A brass dovetail tongue runs in an anodised aluminium guide 43.4 mm long, in a microscope's slide mover. This piece fills the gap at one flank and takes out shake and wear, so that nobody has to fit the guide by hand.

- Both flanks stand at 60 degrees to the guide's top. The gap between them is 1.0 mm, measured level.
- The tongue's flank reaches from the guide's top to 2.8 mm below it.
- Four M1.6 screws with 120 degree cone points come in level, 1.8 mm below the guide's top, at 2, 17, 29 and 41 mm from the guide's front end. They set the piece and must also keep it from travelling with the tongue.
- Worst load: about 185 N outward, near the screw at 17 mm.
- It must slide in from the end after the tongue is in place.
- Greased; 1,500 a year.

I saw this from a drawn brass strip whose section is already bevelled to the 60 degree flank, so no face needs milling. Measured level it is 0.8 mm thick in a gap of 1.0 mm. It slides in freely, and the remaining 0.2 mm takes up scatter in the guide and the anodising.

The strip stands from 0.6 to 2.4 mm below the guide's top, wholly against the tongue's flank. It is 42.6 mm long, 0.4 mm short of the guide at each end, so it never sticks out.

Four drilled dimples, 1.7 mm across, match the screws. The cone points sit in them, and that alone keeps the strip from being dragged along. Each dimple leaves 0.45 mm of brass in front of its point, so the sliding face stays whole. The bevelled back gives the point contact on roughly 1 mm², so 185 N makes a little under 200 MPa, which hard-drawn brass carries.

CAD program (FreeCAD, mm):

```python
"""Y gib.

x = 0 is the guide's front end, and the guide runs towards -x.
y = 0 is the screws' height, 1.8 mm below the guide's top, and y points down.
"""

from math import radians, tan

import FreeCAD as App
import Part
from FreeCAD import Vector

FLANK = 60
SLOPE, DRILL_POINT = (1 / tan(radians(angle)) for angle in (FLANK, 118 / 2))
GIB_T = 0.8
GIB_EDGES = (-1.2, 0.6)
GIB_END = 0.4
DIMPLE_D = 1.7
DIMPLE_FLOOR = 0.45
GUIDE_L = 43.4
Y_GIB_SCREWS = (2, 17, 29, 41)


def gib_section():
    """Corners (y, z) of the bevelled strip; the screws stand along z, and z = 0 is the sliding face above them."""
    front, back = GIB_EDGES
    return [(y, -y * SLOPE - below) for y, below in ((front, 0), (front, GIB_T), (back, GIB_T), (back, 0))]


start = -GUIDE_L
end = 0
screws = [-y for y in Y_GIB_SCREWS]

corners = [Vector(start + GIB_END, y, z) for y, z in gib_section()]
section = Part.Face(Part.makePolygon(corners + corners[:1]))
gib = section.extrude(Vector(end - start - 2 * GIB_END, 0, 0))

point_h = DIMPLE_D / 2 * DRILL_POINT
for x in screws:
    base = Vector(x, 0, -DIMPLE_FLOOR - point_h)
    gib = gib.cut(Part.makeCone(DIMPLE_D / 2, 0, point_h, base))
    gib = gib.cut(Part.makeCylinder(DIMPLE_D / 2, GIB_T, base - Vector(0, 0, GIB_T)))

result = gib.removeSplitter()
Part.show(result)
```
